A therapy glove gets its air through one hose from a pump unit. This connector sits on the hose's end and is pushed into the unit by hand, often by someone with one good hand. Pulling it out is also the quick way to let the air go.

The unit's socket has a rubber seal and takes a smooth round nose, 6.8 mm in diameter and 14.5 mm long. At 140 kPa the air pushes the nose out with 5 N; friction in the socket holds it. Vacuum goes down to 80 kPa.

The hose is silicone, 7 mm outside and 4 mm inside, and must stay on when the connector is tugged out by the hose. The air passage should be at least 2.5 mm. Nothing limits the size outside the socket, but the piece lies on the table with the hose. 20,000 a year.

Nose, grip and tail lie in line, 37.6 mm long in all. The nose is plain, to suit the rubber seal, and its last 2 mm taper to 5.2 mm with rounded edges, so that it finds the socket and does not cut the seal.

The grip is four discs, 12.5 mm across at 3.3 mm pitch, which give the fingers edges to pull on. Ribs 10.5 mm across tie them together along the 6 mm core, and keep the walls thin where a solid grip would sink in the mould.

The tail is 12 mm long, with a 5 mm shank and a ridge of 6 mm. The ridge stretches the 4 mm hose by half, against tugs. The cone that leads up to it begins at 4 mm, the hose's own bore; an end as wide as the shank would be 1 mm too wide, and the hose would have nothing to start on. This leaves 0.5 mm of wall round the 3 mm bore at the very end, which grows to over 1.5 mm at the ridge. The bore is 2.6 mm at its narrowest, in the middle of the grip, and widens both ways for two core pins.

ABS is stiff and takes a smooth surface. Injection moulding splits the piece along its axis, which frees discs and ribs. The parting line then runs along the nose and under the seal, where flash or a step would leak and wear the rubber, so the mould must hold both to 0.03 mm there.

The model, in CadQuery:

```python
"""Plug. The nose points along +y; the tail goes into the main hose."""

import cadquery as cq

NOSE_D, NOSE_L, NOSE_TIP_D, NOSE_CONE, NOSE_ROUND = 6.8, 14.5, 5.2, 2, 0.5
DISC_D, DISC_T, DISC_PITCH, DISCS, GRIP_CORE_D, GRIP_RIB_D = 12.5, 1.2, 3.3, 4, 6, 10.5
TAIL_D, TAIL_L, TAIL_BARB_D, TAIL_CONE, PLUG_BORE = 5, 12, 6, 5, 2.8
TAIL_TIP_D = 4  # the hose's bore, so that the hose can start on the cone
GRIP_L = (DISCS - 1) * DISC_PITCH + DISC_T

tip, barb = GRIP_L + NOSE_L, TAIL_CONE - TAIL_L

profile = (
    cq.Sketch()
    .polygon([
        (0, -TAIL_L), (TAIL_TIP_D / 2, -TAIL_L), (TAIL_BARB_D / 2, barb), (TAIL_D / 2, barb + 0.3),
        (TAIL_D / 2, 0.1), (GRIP_CORE_D / 2, 0.2), (GRIP_CORE_D / 2, GRIP_L - 0.2),
        (NOSE_D / 2, GRIP_L - 0.1), (NOSE_D / 2, tip - NOSE_CONE), (NOSE_TIP_D / 2, tip - 0.1),
        (0, tip), (0, -TAIL_L),
    ])
    .vertices(cq.selectors.BoxSelector((1, GRIP_L, -1), (NOSE_D, tip, 1)))
    .fillet(NOSE_ROUND)
)
plug = cq.Workplane("XY").placeSketch(profile).revolve(360, (0, 0, 0), (0, 1, 0))

disc_profile = (
    cq.Sketch()
    .polygon([(0, -0.1), (DISC_D / 2, 0.05), (DISC_D / 2, DISC_T - 0.05), (0, DISC_T + 0.1), (0, -0.1)])
    .vertices(">X")
    .fillet(DISC_T / 3)
)
disc = cq.Workplane("XY").placeSketch(disc_profile).revolve(360, (0, 0, 0), (0, 1, 0))
for k in range(DISCS):
    plug = plug.union(disc.translate((0, k * DISC_PITCH, 0)))

rib = (
    cq.Workplane("XZ", origin=(0, DISC_T / 2, 0))
    .polyline([
        (-GRIP_RIB_D / 2, -0.5), (0, -0.7), (GRIP_RIB_D / 2, -0.5),
        (GRIP_RIB_D / 2, 0.5), (0, 0.7), (-GRIP_RIB_D / 2, 0.5),
    ])
    .close()
    .extrude(DISC_T - GRIP_L)
)
for rotation in (0, 90):
    plug = plug.union(rib.rotate((0, 0, 0), (0, 1, 0), rotation))

bore = (
    cq.Workplane("XY")
    .polyline([
        (0, -TAIL_L), (PLUG_BORE / 2 + 0.1, -TAIL_L), (PLUG_BORE / 2 - 0.1, GRIP_L / 2),
        (PLUG_BORE / 2 + 0.2, tip), (0, tip),
    ])
    .close()
    .revolve(360, (0, 0, 0), (0, 1, 0))
)

result = plug.cut(bore)
```
